- Carries a robot's forearm from its shoulder; 400 a year, in dusty halls.
- Datum: shoulder axis and middle plane. The elbow axis is parallel, 1,050 mm up.
- Near side: a reducer seats 212 mm out, with pilot 336, 24 M12 on a 364 circle, and its body 102 mm deep.
- Far side: a bearing ring, bore 200, 24 wide, starts 45 mm out.
- Elbow: two taper bearings, 125 outside, their outer faces 186 mm out. A hub 244 wide turns between them.
- A 405 mm crank on the shoulder axis and an equal tail on the elbow must fold into the arm's back. Their rod, 82 mm from front to back and 46 across, runs 50 mm to the near side.
- Four buffers in the arm's back meet the folded crank and the tail: one 70 × 40 mm, three 70 × 80, each on two M8 screws 40 apart.
- The arm swings 75° back and 76° forward of upright, and meets its end stops 2° beyond. Their faces lie 192 mm out on the near side, 22° to either side of a line that points down and 7° forward.
- A cable harness with its plugs passes through.
- Peak loads: 20 kN·m at the shoulder, 121 kN along the arm, 130 kN on end stops at 235 mm radius.

Stiffness over a metre, with a wide foot and two ears, asks for a hollow box, and one sand casting gives all of it. Ductile iron stands the stop blows.

At mid-length the box is 270 mm deep and about 350 wide, with walls of 12 mm and 15 on the far side. Where it is whole, 20 kN·m gives 20 × 10⁶ / 1.26 × 10⁶ = 16 MPa. The openings govern instead: hollows in the back for crank and tail, a groove for the rod and the slot between the ears. I estimate 185 MPa at the worst place, to be tested.

The slot is 256 mm wide, 6 clear of the hub each side. An 18 mm roof with 20 mm fillets closes the box below it and ties the ears together. The long core is held through a window in that roof. Two more windows, 72 × 128 mm, pass the harness. Lugs on the foot meet the end stops.

The model, in CadQuery:

```python
"""Lower arm."""

import math
import cadquery as cq

ARM_LENGTH = 1050  # lower arm and link rod alike
ROD_Y = -50  # the rod's plane
STOCK = 4  # machining allowance
DRAFT = math.tan(math.radians(1.5))
LEAD_IN = 0.8
THREAD_PITCH = {3: 0.5, 4: 0.7, 5: 0.8, 6: 1, 8: 1.25, 10: 1.5, 12: 1.75, 16: 2, 20: 2.5}
TAP_DRILL = {3: 2.5, 4: 3.3, 5: 4.2, 6: 5, 8: 6.8, 10: 8.5, 12: 10.2, 16: 14, 20: 17.5}
SHOULDER_UNIT = {"pilot": 336, "circle": 364, "screws": 24, "screw": 12}
CHEEK_R = 245
CHEEK_IN = 222
FOOT_FACE, FOOT_DRUM_R, FOOT_FLOOR = 212, 182, 100
ARM_WALL = 12
ARM_ROWS = [(-20, -135, 85, -160, 25, 26), (110, -176, 85, -186, 28, 26), (220, -185, 85, -186, 34, 26), (320, -185, 85, -158, 85, 26), (440, -186, 85, -175, 168, 26),
            (560, -186, 84, -175, 175, 26), (680, -182, 84, -175, 175, 26), (860, -132, 82, -175, 175, 26), (1050, -84, 80, -175, 175, 26)]
EAR_R, EAR_IN, EAR_OUT = 92, 128, 200
TIE_Y = 45  # the bearing between arm foot and crank starts here
ARM_STOPS = (-75, 76)  # travel of axis 2
CRANK_HOLLOW = [(36, 120, 20), (120, 120, 20), (120, 359, 20), (26, 265, 20)]
TAIL_HOLLOW = [(125, 580, 30), (125, 850, 30), (65, 850, 30), (65, 640, 30)]
EAR_SLOT = [(-30, ARM_LENGTH, 130), (110, 830, 40), (130, ARM_LENGTH + 100, 40)]  # the elbow housing swings in it
ROOF_THICK, ROOF_FILLET = 18, 20  # a roof under the slot closes the arm's box and ties the ears together
ROOF_WINDOW_AT = 94  # down the roof's slope: the long core is held through it
WINDOW_R, WINDOW_STRAIGHT = 36, 56  # the harness crosses the arm through two windows
ROD_GROOVE, ROD_ROOM = 86, 30  # at full reach the rod lies in the arm's foot: floor and half width
LUG_OUT = 80
ELBOW_CAP_CIRCLE = 146
STOP_BEYOND = 2
CUP_D = 38
STOP_AT = -97
STOP_SPREAD = 22
STOP_Y = 192
STOP_CLEAR_R = 197
ABUTMENT_R = 330
ABUTMENT_IN = STOP_Y - CUP_D / 2 - 2  # the inner edge of the arm's lugs
STOP_LUG_R = 270
STOP_LUG = [(160, -10), (STOP_LUG_R, -10), (STOP_LUG_R - 2, 30, 12), (150, 100)]  # along its face, and behind it
FOLD_BUFFERS, STRETCH_BUFFERS = [(-100, 40), (20, 80)], [(-86, 80), (-4, 80)]
BUFFER_LONG = 70
BUFFER_BACKING = 26
BUFFER_SCREWS = [(-20, 0), (20, 0)]
ELBOW_BEARING = (70, 125, 26.25)
TIE_BEARING = (200, 250, 24)
ELBOW_SEAL = (90, 110, 12)


def polar(radius, degrees):
    return radius * math.cos(math.radians(degrees)), radius * math.sin(math.radians(degrees))


def ring(circle, count, start=0):
    """Evenly spaced points on a bolt circle."""
    return [polar(circle / 2, start + 360 * k / count) for k in range(count)]


def side(y, x=0, z=0, way=0):
    """A face that looks sideways, away from the middle plane unless told otherwise."""
    return cq.Plane((x, y, z), (1, 0, 0), (0, way or math.copysign(1, y), 0))


def end(x, way, y=0, z=0):
    """A face that looks backward (1) or forward (-1)."""
    return cq.Plane((x, y, z), (0, way, 0), (way, 0, 0))


def rim(r, degrees, y, x=0, z=0):
    """A face that looks outward from an axis along y; the angle runs from the back over the top."""
    out, high = polar(1, degrees)
    return cq.Plane((x + r * out, y, z + r * high), (0, 1, 0), (out, 0, high))


def outline(corners):
    """A polygon whose corners (x, y) or (x, y, radius) are rounded."""
    face = cq.Face.makeFromWires(cq.Wire.makePolygon([cq.Vector(*corner[:2]) for corner in corners], close=True))
    for x, y, radius in (corner for corner in corners if len(corner) > 2):
        nearest = min(face.Vertices(), key=lambda v: (v.Center() - cq.Vector(x, y)).Length)
        face = face.fillet2D(radius, [nearest])
    return face


def tangents(wheels):
    """For each wheel (x, y, r) of a belt, the directions in which the belt comes onto it and leaves it."""
    leave = [math.degrees(math.atan2(b[1] - a[1], b[0] - a[0]) - math.acos((a[2] - b[2]) / math.dist(a[:2], b[:2]))) for a, b in zip(wheels, wheels[1:] + wheels[:1])]
    return [(on, on + (off - on) % 360 - 360 * (wheel[2] < 0)) for wheel, on, off in zip(wheels, leave[-1:] + leave, leave)]


def belt(wheels, inset=0):
    """The outline of a belt laid anticlockwise round wheels (x, y, r); a negative r is a hollow."""
    wheels = [(x, y, r - inset) for x, y, r in wheels]
    arcs = [[cq.Vector(x, y) + cq.Vector(*polar(r, angle)) for angle in (on, (on + off) / 2, off)] for (x, y, r), (on, off) in zip(wheels, tangents(wheels))]
    edges = []
    for arc, following in zip(arcs, arcs[1:] + arcs[:1]):
        edges += [cq.Edge.makeThreePointArc(*arc), cq.Edge.makeLine(arc[2], following[0])]
    return cq.Face.makeFromWires(cq.Wire.assembleEdges(edges))


def grown(wheels, by):
    return [(x, y, r + by) for x, y, r in wheels]


def oblong(x0, x1, y0, y1, r):
    """The four wheels of a rectangle with round corners."""
    return [(x0 + r, y0 + r, r), (x1 - r, y0 + r, r), (x1 - r, y1 - r, r), (x0 + r, y1 - r, r)]


def slab(wheels, plane, start, stop, edge=0, draft=DRAFT):
    """A belt outline drawn out from start to stop, drafted away from its plane, its far edges rounded."""
    low, high = [belt(wheels, abs(level) * draft).moved(cq.Location(plane) * cq.Location((0, 0, level))) for level in (start, stop)]
    if draft:
        part = cq.Workplane(obj=cq.Solid.makeLoft([low.outerWire(), high.outerWire()], True))
    else:
        part = cq.Workplane(plane).add(low).extrude(stop - start)
    if edge:
        ends = part.faces(cq.selectors.ParallelDirSelector(plane.zDir))
        part = ends.filter(lambda f: abs(plane.toLocalCoords(f.Center()).z) > 0.001).edges().fillet(edge)
    return part


def spun(corners, plane=cq.Plane.XY()):
    """A profile (radius, height) revolved about the plane's normal."""
    section = cq.Plane(plane.origin, plane.xDir, plane.yDir * -1)
    return cq.Workplane(section).add(outline(corners).moved(cq.Location(section))).revolve()


def rod(plane, d, start, stop, bore=0):
    """A cylinder or tube along the plane's normal."""
    return spun([(bore / 2, start), (d / 2, start), (d / 2, stop), (bore / 2, stop)], plane)


def boss(plane, d, deep, edge=2):
    """A drafted round boss whose crown lies on the plane."""
    return spun([(0, -deep), (d / 2 + 2 * DRAFT * deep, -deep), (d / 2, 0, edge), (0, 0)], plane)


def beyond(plane):
    """All the room that a plane looks into."""
    return cq.Workplane(plane).rect(3000, 3000).extrude(3000)


def even(rows, count):
    """Rows at even steps, on curves that pass through the given ones and never overshoot them."""
    rates = [[(v - u) / (b[0] - a[0]) for u, v in zip(a, b)] for a, b in zip(rows, rows[1:])]
    slopes = [rates[0], *([2 * p * q / (p + q) if p * q > 0 else 0 for p, q in zip(a, b)] for a, b in zip(rates, rates[1:])), rates[-1]]
    for i in range(count):
        along = rows[0][0] + (rows[-1][0] - rows[0][0]) * i / (count - 1)
        k = max(n for n in range(len(rows) - 1) if rows[n][0] <= along)
        h = rows[k + 1][0] - rows[k][0]
        t = (along - rows[k][0]) / h
        yield [(1 + 2 * t) * (1 - t) ** 2 * a + t * (1 - t) ** 2 * h * p + t * t * (3 - 2 * t) * b + t * t * (t - 1) * h * q for a, b, p, q in zip(rows[k], rows[k + 1], slopes[k], slopes[k + 1])]


def flowing(sections):
    return cq.Workplane(obj=cq.Solid.makeLoft([section.outerWire() for section in sections]))


def facing(on, d, inner):
    """A round face, or a ring."""
    return rod(on, d, 0, STOCK + 1, max(inner - 12, 0))


def bore(on, d, depth):
    """A seat with a lead-in, opened out from a cored hole."""
    r = d / 2
    return spun([(0, -depth), (r, -depth), (r, -LEAD_IN), (r + LEAD_IN, 0), (0, 0)], on)


def spigot(on, d, high, shoulder, lead=LEAD_IN):
    """A pilot whose end lies on the plane, with its shoulder faced out to a diameter."""
    r = d / 2
    nose = [(r - lead, 0), (r, -lead)] if lead else [(r, 0)]
    return spun([(r, -high), (shoulder / 2, -high), (shoulder / 2, 0), *nose], on)


def tapped(on, points, d, depth, through=0):
    """Coarse threads; the tap drill runs three pitches further, or through to the depth given."""
    drilled = through or depth + 3 * THREAD_PITCH[d]
    core = TAP_DRILL[d] / 2
    hole = spun([(0, -drilled - 0.36 * core), (core, -drilled), (core, -depth), (d / 2, -depth), (d / 2, 0), (0, 0)]).val()
    return cq.Workplane(on).pushPoints(points).eachpoint(lambda loc: hole.moved(loc), True)


def machine(body, features):
    """Takes the features out of the part being built."""
    return body.cut(cq.Workplane().newObject([solid for feature in features for solid in feature.solids().vals()]))


def mastering_hole(face):
    """One lies on each side of every axis. At the axis's zero the two stand parallel, and a two-pin gauge goes in."""
    d, depth = 6, 8  # H7, reamed down to the point of a 118 degree drill
    return spun([(0, -depth - 0.29 * d), (d / 2, -depth), (d / 2, 0), (0, 0)], face)


def case_ring(unit):
    return ring(unit["circle"], unit["screws"], 180 / unit["screws"])


SHOULDER_ZERO = 125  # where the mastering hole of axis 2 lies
FOOT_PROFILE = [(0, FOOT_FACE + STOCK), (CHEEK_R, FOOT_FACE + STOCK), (CHEEK_R, 196, 5), (206, 188, 6), (204, 172, 6), (FOOT_DRUM_R, 160, 10), (FOOT_DRUM_R, 88, 20)]
NEAR = side(0, way=-1)


def reducer_room(plane):
    r = SHOULDER_UNIT["pilot"] / 2 - STOCK
    return spun([(0, FOOT_FLOOR), (r, FOOT_FLOOR, 8), (r, FOOT_FACE + 110), (0, FOOT_FACE + 110)], plane)


def lug_angles():
    """Where the faces of the two stop lugs lie on the arm's foot."""
    low, high = ARM_STOPS
    return STOP_AT + STOP_SPREAD - low + STOP_BEYOND, 360 + STOP_AT - STOP_SPREAD - high - STOP_BEYOND


def stop_lugs():
    lugs = [outline([(r, sense * behind, *corner) for r, behind, *corner in STOP_LUG]).moved(cq.Location(NEAR) * cq.Location((0, 0, 0), (0, 0, 1), angle))
            for angle, sense in zip(lug_angles(), (1, -1))]
    lane = spun([(0, ABUTMENT_IN - 6), (ABUTMENT_R, ABUTMENT_IN + 4), (ABUTMENT_R, FOOT_FACE + STOCK), (0, FOOT_FACE + STOCK)], NEAR)
    return cq.Workplane(NEAR).add(lugs).extrude(CHEEK_IN).intersect(lane)


def stop_way():
    """The room that the abutment and its cups sweep, from one lug round to the other."""
    low, high = lug_angles()
    inner, outer = 11 - ABUTMENT_IN, -CHEEK_IN
    section = outline([(STOP_CLEAR_R, inner), (ABUTMENT_R, inner), (ABUTMENT_R, outer), (STOP_CLEAR_R, outer)])
    return cq.Workplane("XY").add(section.moved(cq.Location((0, 0, 0), (0, 1, 0), -low))).revolve(360 - high + low, (0, 0, 0), (0, 1, 0))


def foot_cuts():
    face = side(-FOOT_FACE)
    outlet = rim(FOOT_DRUM_R, 235, -FOOT_FLOOR - 8)  # it opens behind the reducer's open back
    return [
        facing(face, 2 * STOP_LUG_R + 6, SHOULDER_UNIT["pilot"] - 12),  # reducer face
        mastering_hole(rim(CHEEK_R, SHOULDER_ZERO, 7 - FOOT_FACE)),
        bore(face, SHOULDER_UNIT["pilot"], 22),  # reducer pilot
        tapped(face, case_ring(SHOULDER_UNIT), SHOULDER_UNIT["screw"], 22),  # reducer screws
        tapped(outlet, [(0, 0)], 10, 13, 22),  # grease outlet
    ]


def arm_section(along, front, back, near, far, r):
    """A box with round corners, its sides drafted from the parting at x = 0."""
    corners = [(front, near - front * DRAFT, r), (0, near), (back, near + back * DRAFT, r), (back, far - back * DRAFT, r), (0, far), (front, far + front * DRAFT, r)]
    return outline(corners).moved(cq.Location((0, 0, along)))


ARM_CLIPS = [end(FOOT_DRUM_R + 28, 1, -129, 0), end(92, 1, -112, 400), side(182, -20, 890)]
ARM_WINDOWS = [end(78.5, 1, -100, 497), side(167.5, 0, 735)]  # in the middle of their walls
WINDOW = [(0, way * WINDOW_STRAIGHT / 2, WINDOW_R) for way in (-1, 1)]
ROOF = rim(EAR_SLOT[0][2], tangents(EAR_SLOT)[0][1], 0, *EAR_SLOT[0][:2])  # the slot's floor, looking down into the arm
ROOF_WINDOW = cq.Plane(ROOF.toWorldCoords((0, ROOF_WINDOW_AT)), ROOF.yDir, ROOF.zDir)
EAR_NIPPLES = [rim(EAR_R, 20, way * 151, 0, ARM_LENGTH) for way in (1, -1)]  # between each seal and its bearing


def link_seats():
    """The seats on the roof of the crank's hollow and on the floor of the tail's, each with the width of its buffer."""
    for (x, z, r), angle, buffers in ((CRANK_HOLLOW[-1], -45, FOLD_BUFFERS), (TAIL_HOLLOW[-1], 0, STRETCH_BUFFERS)):
        for y, wide in buffers:
            corner = rim(-r, angle, y, x, z)
            yield cq.Plane(corner.toWorldCoords((0, BUFFER_LONG / 2 + 4)), corner.yDir, corner.zDir), wide


def crank_hollow(wall=0):
    cheek = cq.Plane((0, ROD_Y - LUG_OUT - wall, 0), (0, 0, 1), (2 * DRAFT, 1, 0))
    return slab(grown(CRANK_HOLLOW, wall), NEAR, -160, 160, draft=0).intersect(beyond(cheek))


def rod_groove(wall=0):
    half = ROD_ROOM + 3 + wall
    return slab(oblong(-half, half, -230, 230, 10), end(ROD_GROOVE + 110, 1, ROD_Y), -110 - wall, 0, edge=5)


def lower_arm_skin():
    r = TIE_BEARING[0] / 2 + STOCK
    tie_end = -TIE_Y - TIE_BEARING[2] - STOCK
    skin = (
        flowing([arm_section(*row) for row in even(ARM_ROWS, 23)])
        .cut(crank_hollow())
        .union(spun([*FOOT_PROFILE, (146, -TIE_Y), (r, -TIE_Y - STOCK), (r, tie_end), (0, tie_end)], NEAR))
        # a web fills the slit between the arm's side and its flange
        .union(slab(oblong(-164, 64, 100, 280, 10), NEAR, 170, 200, draft=0).intersect(rod(NEAR, 2 * CHEEK_R - 12, 170, 200)))
        .union(stop_lugs())
        .cut(stop_way())
        .cut(rod_groove())
        .union(rod(side(0, 0, ARM_LENGTH, 1), 2 * EAR_R, -EAR_OUT - STOCK, EAR_OUT + STOCK))
    )
    for pad, deep in zip(ARM_CLIPS, (34, 14, 14)):
        skin = skin.union(boss(pad, 26, deep))
    return skin


def lower_arm_room():
    """The hollow under its roof, the slot between the ears and two cable windows."""
    rows = [(along, front + ARM_WALL, back - ARM_WALL, near + ARM_WALL, far - ARM_WALL - 3, 16) for along, front, back, near, far, _ in ARM_ROWS[1:-2]]
    rows = [(60, -110, 70, -170, 10, 16), *rows[1:], (800, -138, 70, -160, 160, 16), (960, -92, 68, -EAR_IN + 8, EAR_IN - 8, 16)]
    under_roof = cq.Plane(ROOF.toWorldCoords((0, 0, ROOF_THICK)), ROOF.xDir, ROOF.zDir)
    room = (
        flowing([arm_section(*row) for row in even(rows, 19)])
        .intersect(beyond(under_roof))
        .faces(cq.selectors.ParallelDirSelector(ROOF.zDir))
        .edges()
        .fillet(ARM_WALL / 2)
        .cut(rod(NEAR, 2 * FOOT_DRUM_R - 4, FOOT_FLOOR - 14, 250))
        .cut(rod(NEAR, 408, 162, 250))
        .cut(crank_hollow(ARM_WALL))
        .cut(slab(grown(TAIL_HOLLOW, ARM_WALL), NEAR, -EAR_IN - ARM_WALL, EAR_IN + ARM_WALL, draft=0))
    )
    for seat, wide in link_seats():
        room = room.cut(slab(oblong(-42, 42, -wide / 2 - 28, wide / 2 + 28, 10), seat, -BUFFER_BACKING, 0, draft=0))
    room = (
        room.union(spun([(0, FOOT_FLOOR - 14), (166, FOOT_FLOOR - 14, 8), (137, -24, 8), (80, -24), (80, -150), (0, -150)], NEAR))
        .cut(rod_groove(ARM_WALL + 4))
        .union(slab(TAIL_HOLLOW, NEAR, -EAR_IN, EAR_IN, draft=0))
        .union(slab(EAR_SLOT, NEAR, -EAR_IN, EAR_IN, edge=ROOF_FILLET, draft=0))
        .union(slab(WINDOW, ROOF_WINDOW, -ROOF_THICK, 2 * ROOF_THICK, draft=0))
        .union(rod(side(0, 0, ARM_LENGTH, 1), ELBOW_SEAL[1] - 2 * STOCK, -EAR_OUT - 60, EAR_OUT + 60))
    )
    for wall in ARM_WINDOWS:
        room = room.union(slab(WINDOW, wall, -24, 62, draft=0))
    return room


def lower_arm_cuts():
    tie = side(TIE_Y + TIE_BEARING[2])
    cuts = [
        *foot_cuts(),
        facing(tie, TIE_BEARING[0] + 12, 156),  # spigot end
        spigot(tie, TIE_BEARING[0] + 0.03, TIE_BEARING[2], 300),  # tie bearing seat
        spigot(side(TIE_Y), TIE_BEARING[0] + 14, 4, 300, 0),  # tie bearing shoulder
    ]
    for way in (-1, 1):
        ear = side(way * EAR_OUT, 0, ARM_LENGTH)
        cuts += [
            facing(ear, 2 * EAR_R + 4, 98),
            bore(ear, ELBOW_BEARING[1], 45),  # elbow bearing seat
            bore(side(way * (EAR_OUT - 45), 0, ARM_LENGTH), ELBOW_SEAL[1], EAR_OUT - EAR_IN - 44),  # elbow seal seat
            tapped(ear, ring(ELBOW_CAP_CIRCLE, 4, 45), 8, 16),  # cap screws
        ]
    cuts += [tapped(inlet, [(0, 0)], 6, 8, EAR_R - ELBOW_SEAL[1] / 2 + 2) for inlet in EAR_NIPPLES]  # grease inlets
    cuts += [tapped(seat, BUFFER_SCREWS, 8, 15) for seat, _ in link_seats()]  # buffer screws
    return cuts + [tapped(pad, [(0, 0)], 6, 12) for pad in ARM_CLIPS]  # clip screws


arm = lower_arm_skin().cut(lower_arm_room()).cut(reducer_room(NEAR))
result = machine(arm, lower_arm_cuts())
```
